- A sling hook or a hand rope holds an outdoor robot here. Four per robot, two on each side: 100 a year. One design must serve both sides.
- It screws flat onto the side wall. Datum: the upper M6 thread; u towards the near end of the robot, v up.
- The other M6 threads: u 17.5, v -25 and u -6, v -25.
- Above v -12 the wall ends at u 34 or sooner. The hook, up to 18 mm thick, passes through sideways and must clear the wall.
- Robot and load weigh 142 kg; with only two diagonal slings taut and the weight nearer the rear, one lug takes 800 N upward.
- Rain; bare hands touch it.

The hook needs a hole that lies wholly past the wall's end. A 22 mm eye centred at u 45.5 has its near edge at 34.5, just clear of the wall at 34.

I laser-cut the lug from 5 mm 6061-T6, which needs no coating outdoors. It is 84 x 55 mm and leaves at least 9.5 mm round the eye. Taken as a short beam, the strip above the eye sees 800 x 22 / 8 / 75 = 29 MPa.

The eye is offset, so the screws also take a turning moment. The nearest one carries about 0.98 kN in shear, or 55 MPa on an M6 core, which is easy for a steel screw.

The corners have radii of 17 mm at the eye and 7 mm at the other end. Outline and eye are chamfered 0.8 mm on both faces. That protects rope and hands, and lets the same piece be turned over for the other side.

The model, in CadQuery:

```python
"""Lifting lug. Origin in the middle of the eye; u runs from there towards the screws, against the brief's u, and v is up."""

import cadquery as cq

CLEAR = {3: 3.4, 4: 4.5, 5: 5.5, 6: 6.6, 8: 9, 10: 11}
LUG_L, LUG_H, LUG_T, LUG_EYE, LUG_RIM, LUG_NOSE_R, LUG_HEEL_R, LUG_EDGE = 84, 55, 5, 22, 20.5, 17, 7, 0.8
LUG_SCREWS = [(45.5, -1), (28, -26), (51.5, -26)]  # from the eye


lug = (
    cq.Workplane("XY")
    .box(LUG_L, LUG_H, LUG_T, centered=False)
    .translate((-LUG_RIM, LUG_RIM - LUG_H, 0))
    .edges("|Z and <X")
    .fillet(LUG_NOSE_R)
    .edges("|Z and >X")
    .fillet(LUG_HEEL_R)
    .faces(">Z")
    .workplane(origin=(0, 0, 0))
    .hole(LUG_EYE)
    .faces("|Z")
    .edges()
    .chamfer(LUG_EDGE)
    .faces(">Z")
    .workplane(origin=(0, 0, 0))
    .pushPoints(LUG_SCREWS)
    .hole(CLEAR[6])
)

result = lug
```
